- Pressure tube of the hydraulic cylinder that swings a sheet folder's folding beam. Oil at 170 bar acts on either side of an 80 mm piston.
- Datum: the shoulder of the base cap. The cap's 79.7 mm spigot reaches up to 30.
- The piston is 50 long. It starts on the spigot and travels 369. Its lowest 12 mm is a hub of only 50 diameter.
- The gland closes the top: flange seated at 505, M85 x 2 thread below it, then an 80 mm land with an O-ring. Its slimmer nose lies from 450 to 465.
- Both oil ports face one way, square to the base pin. Each has a boss of 28 diameter with an 8 mm bore.
- The cylinder stands between frame plates 150 apart.
- The gland must unscrew for new seals.
- 120 a year.

Seals set the inside and pressure sets the wall. The barrel is S355, turned, with a honed 80 mm bore and 100 outside. The thinnest wall under pressure is at the port bosses, where seats 2.5 deep leave 7.5 mm: 17 × 80 / (2 × 7.5) = 91 MPa.

It is 504.8 long. The ports sit where piston and gland leave room for oil at the ends of the stroke: at 36, beside the piston's hub, and at 457, beside the gland's nose. Neither is ever covered at work. The 29 mm seats locate the bosses for welding.

At assembly the piston goes in from the top and its seal slides over the upper port, where a sharp inner edge could cut it. That edge therefore has a radius of 1 mm, blended smoothly into the bore. The lower port needs none, as the seal stays above it.

The M85 thread is larger than the bore, so the gland's O-ring passes it without being cut. Below the thread a short cone leads the seals into the bore.

If the piston drives against the gland with its full 85 kN, the steel outside the thread's relief sees 85,000 / 2,100 = 40 MPa.

The foot has a 7 mm bevel for the weld to the cap.

The model, in build123d:

```python
"""Folding barrel. z = 0 is the base pin's axis; the cap's shoulder lies at z = 52."""

from build123d import *

def mid(span):
    return (span[0] + span[1]) / 2


FOLD_TUBE_D, FOLD_BARREL = (80, 100), 571.8  # bore and outside; base pin to the gland's face
CAP_Z, BARREL_BEVEL = (40, 52, 82), 7  # underside, shoulder, floor; weld preparation. The long spigot keeps the base port's boss 15 clear of that seam
FINE, RELIEF = 2, (4, 1.5)  # pitch of the cylinders' threads; width of the relief behind each, and its depth on the male ones
PISTON_STUB = 12
GLAND_Z, GLAND_THREAD = (-15, -37, -55, -70), 5  # ends of flange, thread, land and nose; the thread's size over the bore
PORT_BOSS = (28, 20)
PORT_SINK = 2.5
PORT_WAY = 8
PORT_EDGE = 1  # radius of the upper port's edge in the bore
Y = Vector(0, 1, 0)
LOW = (Align.CENTER, Align.CENTER, Align.MIN)


def facing(point, way, across=None):
    """The place at a point whose z runs along way and whose x runs along across."""
    return Location(Plane(origin=point, z_dir=way, x_dir=across))


def boss(points, way, d, length, mode=Mode.ADD):
    """Cylinders that start at the points and run along way."""
    with Locations(*[facing(p, way) for p in points]):
        Cylinder(d / 2, length, align=LOW, mode=mode)


def drill(points, way, d, depth):
    boss(points, way, d, depth, Mode.SUBTRACT)


def outline(*corners):
    with BuildSketch() as shape:
        Polygon(*corners, align=None)
    return shape.sketch


def lathe(*corners):
    """Half section (radius, z) of a turned piece."""
    return Plane.XZ * outline(*corners)


def port_levels(length):
    return (CAP_Z[2] + PISTON_STUB / 2, length + mid(GLAND_Z[2:]))


tube = FOLD_TUBE_D
length = FOLD_BARREL

bore, outside = tube[0] / 2, tube[1] / 2
top, thread, foot = length + GLAND_Z[0], bore + GLAND_THREAD / 2, length + GLAND_Z[1] - 2
with BuildPart() as pipe:
    revolve(lathe((bore, CAP_Z[1]), (outside - BARREL_BEVEL, CAP_Z[1]), (outside, CAP_Z[1] + BARREL_BEVEL), (outside, top), (thread + 1, top), (thread, top - 1),
                  (thread, foot + RELIEF[0]), (thread + 0.3, foot + RELIEF[0]), (thread + 0.3, foot), (thread - FINE / 2, foot), (bore, foot - 4)), Axis.Z)  # the cone leads the seals in
    drill([(0, PORT_SINK - outside, z) for z in port_levels(length)], -Y, PORT_BOSS[0] + 1, 10)
    drill([(0, 0, z) for z in port_levels(length)], -Y, PORT_WAY, outside)
    fillet(pipe.edges().sort_by_distance((0, -bore, port_levels(length)[1]))[0], PORT_EDGE)  # the piston's seal slides over it at assembly

result = pipe.part
```
